- Covers the live front of a camera's circuit board on a teaching robot. One per robot, 3,000 a year.
- Datum: middle of the board's front face, y up.
- Four M2 spacers, 5 high, at (±25, -15.2) and (±15, 14). At the lower two, a metal bracket's ears are screwed on in front of the plate and carry the head.
- Lens barrel: 7.5 across at (0, 9.6), 8.2 high, turned for focusing.
- Two key stems, 2.5 across, at (±23, 14.5), end 7 above the board. A fingertip must reach them, but they should not be pressed by accident.
- The cover behind the board measures 60 x 38.7.
- Load: a 20 N knock from the front.

The plate lies between a bare circuit and a metal bracket, so it should insulate. Acrylic does, and a laser cuts it to shape with its holes in one pass, without tooling.

Thickness follows from the keys: 5 mm of spacer and 2 mm of plate make 7, so the stems end flush and a flat object cannot press them. Windows of 6.5 x 4 let a fingertip sink in.

The lens gets a hole of 8.3, which leaves 0.4 all round, and its barrel stands 1.2 proud. Four 2.4 holes match the spacers. The lower screws clamp ear, plate and spacer together. A 20 N knock in the middle bends the plate over 50 mm: 250 N mm, or 13 MPa beside the lens's hole. At the top edge it bends the head back about the ears' screws, 33.7 mm below: 674 N mm. The board, 1 mm of glass-epoxy tied to the plate by the spacers, is about as stiff and takes half. The plate's 337 N mm, gathered in some 10 mm at each lower screw less its hole, make 33 MPa. Acrylic breaks at about 70, so it holds with a factor of two.

At 58 x 37 the outline stays about 1 mm inside the cover behind it. Acrylic is brittle, so no strip between an opening and the edge is narrower than the plate is thick.

CAD program (CadQuery, mm):

```python
"""Front plate. Its back is z = 0, 5 in front of the board's front face; z points forward."""

import cadquery as cq

SIDES = (-1, 1)  # right, left as the camera looks
M2_CLEAR = 2.4
HEAD_HOLES = [(-25, -15.2), (25, -15.2), (-15, 14), (15, 14)]
PLATE_L, PLATE_W, PLATE_T, PLATE_R = 58, 37, 2, 1.5
KEY_AT, KEY_WINDOW = (23, 14.5), (6.5, 4)
LENS_AT = (0, 9.6)
LENS_D = 7.5

windows = (
    cq.Workplane("XY")
    .pushPoints([(side * KEY_AT[0], KEY_AT[1]) for side in SIDES])
    .rect(*KEY_WINDOW)
    .extrude(PLATE_T)
    .edges("|Z")
    .fillet(0.5)
)

plate = (
    cq.Workplane("XY")
    .rect(PLATE_L, PLATE_W)
    .extrude(PLATE_T)
    .edges("|Z")
    .fillet(PLATE_R)
    .cut(windows)
)
holes = (
    cq.Workplane("XY")
    .pushPoints([LENS_AT])
    .circle(LENS_D / 2 + 0.4)
    .pushPoints(HEAD_HOLES)
    .circle(M2_CLEAR / 2)
    .extrude(PLATE_T)
)
plate = plate.cut(holes)

result = plate
```
